A two-finger gripper swings each finger on a pair of equal plates, which are also pushed by the closing mechanism. Design the plate; 200 a year.

Put the origin on the pivot pin in the palm. The finger's pin is at (52.5, 0), and the pin that the closing nut pushes is at (-2.5, -11.7). All pins are 4 mm. The plate turns on the first two, while the third must sit tight in it.

The two plates of a pair stand 10 mm apart and run in a slot 16.4 mm wide. They must be tied to each other between the pins. A second link, 10.5 mm wide, runs parallel on the outer side; at the widest opening its centre line is only 11.4 mm away.

The nut pushes each plate with up to 275 N. The gripper works outdoors, in wet and grit.

The slot leaves 3.2 mm for each plate, so it is 3 mm thick. The neighbouring link limits the width: at 10.5 mm, 0.9 mm stays free between them when the gripper is wide open. That still leaves 3.2 mm of metal round the two pivots.

A short arm, 9 mm wide, reaches to the nut's pin. The bending is greatest at the palm's pin: 275 N x 12 mm = 3.3 N m, on a section of 9 x 3 mm with a 4 mm hole, makes about 90 MPa. 7075 carries that with plenty left for knocks.

Two 4 mm holes at 22 and 36 mm take pressed spacers that tie the pair. The outline is cut by laser, but a laser's hole is too rough for a pivot, so the pin holes are drilled and reamed: 4.03 mm where the plate turns, 3.98 mm where the pin is pressed in. The spacers' holes are reamed too, to 4.00 mm, as a laser's hole would not hold a pressed spacer. Anodising protects it outdoors.

The model, in CadQuery:

```python
"""Crank plate."""

import math
import cadquery as cq

PRESS = 0.02
FINGER_LINK = 52.5
LINK_W = 10.5
CRANK = 12
LINK_PLATE = 3
LINK_SPACERS = (22, 36)
FINGER_SHUT = -13.6
FINGER_OPEN = 38


def polar(radius, degrees):
    return radius * math.cos(math.radians(degrees)), radius * math.sin(math.radians(degrees))


CRANK_AT = -90 - (FINGER_SHUT + FINGER_OPEN) / 2


def make_crank_plate():
    """x from the palm's pin to the finger's."""
    pins = [(0, 0), (FINGER_LINK, 0)]
    arm = (
        cq.Workplane("XY")
        .center(*polar(CRANK / 2, CRANK_AT))
        .slot2D(CRANK + 9, 9, CRANK_AT)
        .extrude(LINK_PLATE)
    )
    plate = (
        cq.Workplane("XY")
        .center(FINGER_LINK / 2, 0)
        .slot2D(FINGER_LINK + LINK_W, LINK_W)
        .extrude(LINK_PLATE)
        .union(arm)
    )
    return (
        plate.faces(">Z").workplane(origin=(0, 0, 0))
        .pushPoints(pins).hole(4.03)
        .faces(">Z").workplane(origin=(0, 0, 0))
        .pushPoints([(x, 0) for x in LINK_SPACERS]).hole(4)
        .faces(">Z").workplane(origin=(0, 0, 0))
        .pushPoints([polar(CRANK, CRANK_AT)]).hole(4 - PRESS)
    )


result = make_crank_plate()
```
